A gear cutting machine gashes the inside of large rings, which lie on supports round its turntable. Design one support. Radii are from the table's axis, heights from its face.

- Ring: 1,431 bore, 1,680 outside, gaps cut out to radius 743.5. Its lower face lies at 590.
- Table: radial 28 mm T-slots for M24.
- On top, outside the ring, a strap's M24 T-bolt stands at radius 875 and its heel at 950. Both are made for a 28 mm T-slot.
- Cutter: 400 across, in a vertical plane through the table's axis. Its own axis is at radius 543 and feeds down to height 530. Every support comes into that plane as the table indexes.
- Load: 20 t of work on eight supports, 25 kN each, and a 20 kN cutting force.
- Steel chips; dry cutting and cutting oil.
- 48 a year.

The ring has to stand high and be held outside its teeth, while the cutter dips below it. So the top starts at radius 770, 26 mm outside the gaps, and the inner side slopes down to a foot that begins at 510. The cutter clears that slope by about 12 mm.

I cast it in GJL-300 round a foam pattern and mill the foot, the top and the T-slot. It is a box 190 wide with 30 mm side walls, open on the outside. Sand fills and leaves it without a core, and a spanner reaches the two M24 bolts in the 40 mm foot.

The foot runs out to 830, so the ring's weight, which bears between 770 and 840, lies almost wholly over it. The top is 100 thick. A 28 mm T-slot, 48 deep, runs along it for the strap's bolt and heel, and leaves 52 mm of iron below.

CAD program (build123d, mm):

```python
"""Fixture stand."""

import math
from build123d import *

def both(half):
    return (-half, half)


CUT = Mode.SUBTRACT
EAST = (1, 0, 0)
NORTH = (0, 1, 0)
UP = (0, 0, 1)
CLEAR = {4: 4.5, 5: 5.5, 6: 6.6, 8: 9, 10: 11, 12: 13.5, 16: 17.5, 20: 22, 24: 26, 30: 33}  # ISO 273
CAP_HEAD = {4: (7, 3), 5: (8.5, 4), 6: (10, 5), 8: (13, 6), 10: (16, 8), 12: (18, 10), 16: (24, 14), 20: (30, 17), 24: (36, 19), 30: (45, 22)}  # ISO 4762: head, key
CAST_RIB = 30
T_SLOT = (28, 46, 20, 48)  # T-slot 28, DIN 650: throat, room, its height, floor
STAND_H, STAND_W, STAND_FOOT, STAND_BOLT_R, STAND_TOP = 590, 190, 40, (700, 785), (770, 995)


def raised(places, by):
    return [place * Pos(0, 0, by) for place in places]


def outline(corners):
    """A face through the corners (u, v), or (u, v, radius) where they are rounded."""
    points, ends = [Vector(*corner[:2]) for corner in corners], []
    for k, corner in enumerate(corners):
        here, radius = points[k], corner[2] if len(corner) > 2 else 0
        back, ahead = (points[k - 1] - here).normalized(), (points[(k + 1) % len(points)] - here).normalized()
        half = math.radians(back.get_angle(ahead)) / 2
        reach = radius / math.tan(half)
        ends.append((here + back * reach, here + (back + ahead).normalized() * (radius / math.sin(half) - radius) if radius else None, here + ahead * reach))
    edges = []
    for k, (start, middle, end) in enumerate(ends):
        if (start - ends[k - 1][2]).length > 1e-6:
            edges.append(Edge.make_line(ends[k - 1][2], start))
        if middle is not None:
            edges.append(Edge.make_three_point_arc(start, middle, end))
    return Face(Wire(edges))


def prism(axis, section, span, mode=Mode.ADD):
    """Extrudes a section along "x" (drawn in y, z), "y" (x, z) or "z" (x, y) over the span."""
    low, high = sorted(span)
    plane, way = {"x": (Plane.YZ.offset(low), EAST), "y": (Plane.XZ.offset(-low), NORTH), "z": (Plane.XY.offset(low), UP)}[axis]
    add(Solid.extrude(plane * (outline(section) if isinstance(section, list) else section), Vector(way) * (high - low)), mode=mode)


def rod(places, d, span, mode=Mode.ADD):
    """A cylinder over the span of each place's z axis."""
    with Locations(*raised(places if isinstance(places, list) else [places], sum(span) / 2)):
        Cylinder(d / 2, abs(span[1] - span[0]), mode=mode)


def bore(places, d, span):
    rod(places, d, span, CUT)


def clear_holes(screws, d, grip, sunk=0):
    """Clearance holes under screws, with counterbores if the heads are sunk."""
    bore(screws, CLEAR[d], (0, -grip))
    if sunk:
        bore(screws, CAP_HEAD[d][0] + (2 if d < 20 else 4), (0, sunk))


def t_section(top):
    throat, room, high, floor = T_SLOT
    half = [(throat / 2, top), (throat / 2, top - floor + high), (room / 2, top - floor + high), (room / 2, top - floor)]
    return half + [(-y, z) for y, z in half[::-1]]


def t_slot(xs, top):
    prism("x", t_section(top), xs, CUT)


with BuildPart() as stand:
    prism("y", [(510, 0), (830, 0), (830, STAND_FOOT), (STAND_TOP[1], STAND_H - 100), (STAND_TOP[1], STAND_H), (STAND_TOP[0], STAND_H),
                (STAND_TOP[0], STAND_H - 110, 60), (510, 130, 60)], both(STAND_W / 2))
    prism("y", [(560, STAND_FOOT, 20), (1100, STAND_FOOT), (1100, STAND_H - 100), (830, STAND_H - 100, 20), (560, 115, 40)], both(STAND_W / 2 - CAST_RIB), CUT)
    t_slot(STAND_TOP, STAND_H)
    clear_holes([Pos(r, 0, STAND_FOOT) for r in STAND_BOLT_R], 24, STAND_FOOT)

result = stand.part
```
